- Drives the eight pistons of a multichannel pipette together. All must move equally, as stroke sets volume.
- Datum: the lower end face of the central drive rod, on its axis. The rod is stainless, 2.97 mm across, with a groove 1.9 mm across from 1.0 to 1.6 mm above that end.
- Pistons: 9 mm pitch, 3.2 mm shanks, heads 5.4 mm across and 1.3 mm thick. The heads' undersides lie 2.0 mm below the datum, each with a 3 x 1 mm O-ring under it to take up end play.
- The pistons already stand in their seals when the bar is laid over them from above, at right angles to the stroke.
- A fixed rail below, 1.4 mm wide, reaches to 2.9 mm from the axis. It can keep the bar square together with a fixed bush, 3.0 mm in the bore, that guides the rod from 43 mm above the datum at rest.
- Room: 71 mm wide, ±4.45 mm high, from 4.8 mm below the datum to 5.5 mm above.
- Stroke 15.5 mm; worst push 40 N, or 5 N a piston.
- Steam at 121 °C for 20 minutes.
- Build rate: 20,000 a year.

If the bar bends, the outer pistons travel less than the inner ones. It is therefore moulded in PPS-GF40, which is stiff and stands the steam, and it measures 70.2 x 8.6 x 8 mm.

It is moulded round the rod's end. The plastic fills the rod's groove, so the joint carries pull as well as push and needs no fastener.

Eight T-slots open downward and slip over the piston heads as the bar is laid on. Each leaves about 0.12 mm round the shank, so a piston can centre itself in its seal. The O-ring has about 0.8 mm of height, which squeezes it and removes the end play. A ramp at each slot's mouth leads the ring in.

At the slots next to the rod, 5 N on each outer piston gives 5 x (9 + 18 + 27) = 270 N mm. The section modulus there is about 27 mm³, so the stress is 10 MPa.

Cored grooves above the slots avoid thick plastic and leave a 1.6 mm web. A 1.5 mm groove underneath runs on the rail. Alone, its 0.1 mm of play over 8 mm would let an end piston, 31.5 mm out, run 0.4 mm ahead or behind. With the rod's bush 43 mm away, that falls to about 0.05 mm.

The part in CadQuery (millimetres):

```python
"""Piston bar. Its origin is the rod's lower end; x runs up the rod, y along the row of pistons, and the bar is laid on toward -z."""

import cadquery as cq

DRAFT = 0.6
PISTON_D = 3.2
CHANNELS, PITCH = 8, 9  # pitch 9 of a 96-well plate
CHANNEL_Y = [PITCH * (k - (CHANNELS - 1) / 2) for k in range(CHANNELS)]
PISTON_X, PISTON_L, PISTON_HEAD_D, PISTON_HEAD_H = 26, 29, 5.4, 1.3
PISTON_HEAD_X = PISTON_X + PISTON_L
CUSHION_ROOM = 0.8
BAR_X, BAR_TOP_X, BAR_Y, BAR_Z, RAIL_Z = 53, 61, 35.1, 4.3, 2.9
ROD_X, ROD_D, ROD_PLAY, ROD_KEY = 57, 3, 0.03, 1.6
CLIP_D, CLIP_T = 1.9, 0.5  # the rod's groove is cut as for a DIN 6799 clip, but plastic fills it
RIB = 1.4


def mirrored(points):
    """A half outline and its mirror image across the first axis."""
    return [*points, *((u, -v) for u, v in reversed(points))]


def piston_pocket():
    """T-slot that takes a piston head sideways, with a ramp for the cushion."""
    lip, back = PISTON_HEAD_X - CUSHION_ROOM - ROD_X, PISTON_HEAD_X + PISTON_HEAD_H - ROD_X
    slot, head = PISTON_D / 2 + 0.17, PISTON_HEAD_D / 2 + 0.18
    tee = mirrored([(lip - 3, -slot), (lip - 0.05, -slot), (lip - 0.05, -head), (back + 0.07, -head)])
    ramp = (
        cq.Workplane("XZ")
        .polyline([(lip - 0.6, -5), (lip + 0.1, -5), (lip + 0.1, -2.6)])
        .close()
        .extrude(head - 0.1, both=True)
    )
    return (
        cq.Workplane("XY", origin=(0, 0, -5))
        .polyline(tee)
        .close()
        .extrude(7.8, taper=DRAFT)
        .union(ramp)
    )


def rod_socket(end):
    """The seat of the piston rod, with a key for the rod's groove."""
    r = (ROD_D - ROD_PLAY) / 2
    key = ROD_KEY - CLIP_T - 0.1
    return (
        cq.Workplane("XY")
        .polyline([
            (0, 0), (0, r - 0.3), (0.3, r), (key, r), (key, CLIP_D / 2),
            (ROD_KEY, CLIP_D / 2), (ROD_KEY, r), (end, r), (end, 0),
        ])
        .close()
        .revolve(360, (0, 0, 0), (1, 0, 0))
    )


foot, top = BAR_X - ROD_X, BAR_TOP_X - ROD_X
bar = (
    cq.Workplane("XY")
    .center((foot + top) / 2, 0)
    .rect(top - foot, 2 * BAR_Y)
    .extrude(BAR_Z, taper=DRAFT)
)
bar = bar.union(bar.mirror("XY"))

pocket = piston_pocket()
for y in CHANNEL_Y:
    bar = bar.cut(pocket.translate((0, y, 0)))

for side in (1, -1):
    recess = (
        cq.Workplane("XY", origin=(top - 2.45, side * (BAR_Y - 16.4), -BAR_Z))
        .rect(2.3, 30)
        .extrude(BAR_Z - 0.8, taper=1)
    )
    bar = bar.cut(recess).cut(recess.mirror("XY"))

# runs on the fixed rail
rail_slot = (
    cq.Workplane("XY", origin=((foot + top) / 2, 0, -BAR_Z))
    .rect(top - foot + 2, RIB + 0.12)
    .extrude(BAR_Z - RAIL_Z + 0.3, taper=DRAFT)
)
bar = bar.cut(rail_slot).cut(rod_socket(top + 1))

result = bar
```
